An actuator beside a tow hitch raises the hitch pin. This part joins the two, and its datum is the pin's axis.

- Pin: 24.8 mm in diameter, with a 44 mm collar. The part lifts the collar from below.
- The pin must also rise by hand while the actuator stays down.
- Actuator rod: 20 mm in diameter, 62 mm to the side, ending level with the collar's underside, with an M8 thread in its end.
- Force: 500 N, over 90 mm of lift.
- Room: a cover 28 mm behind the axis; another at 98 mm on the actuator's side; a lock body 24 mm below the collar on the other side.
- Dusty indoor air; 150 a year.

Since the pin has to rise without the actuator, nothing may tie them together: the collar simply rests on a plate with a hole in it. The hole is 27 mm, which leaves 1.1 mm around the pin and an 8.5 mm wide ring under the collar.

The plate reaches sideways to the rod and is held by one M8 screw from below through a 9 mm hole. There the 500 N bend it with 31 Nm. With 23 mm of steel left beside the hole, 10 mm thickness gives 80 MPa. A 6 mm plate would reach 220 MPa, almost the yield of S235.

A flat outline needs only laser cutting, then zinc plating against rust. It is 50 mm wide around the pin, 3 mm clear of the cover behind, and narrows to 26 mm at the far end. Its underside stays 14 mm above the lock.

The part in CadQuery (millimetres):

```python
"""Lift fork."""

import cadquery as cq

CLEARANCE = {2.9: 3.4, 3: 3.4, 3.5: 4, 4: 4.5, 4.8: 5.5, 5: 5.5, 6: 6.6, 8: 9, 10: 11, 12: 13.5, 16: 17.5}

HITCH_BORE = 25
FORK_Z = 530
FORK_T = 10
ACTUATOR_X = 62

part = (
    cq.Workplane("XY", origin=(0, 0, FORK_Z))
    .polyline([(-25, -25), (20, -25), (ACTUATOR_X + 15, -13), (ACTUATOR_X + 15, 13), (20, 25), (-25, 25)])
    .close()
    .extrude(FORK_T)
)
part = part.edges("|Z and (not <X) and (not >X)").fillet(40)
part = part.edges("|Z and <X").fillet(24)
part = part.edges("|Z and >X").fillet(11)

result = (
    part.faces(">Z")
    .workplane(origin=(0, 0, 0))
    .hole(HITCH_BORE + 2)
    .pushPoints([(ACTUATOR_X, 0)])
    .hole(CLEARANCE[8])
)
```
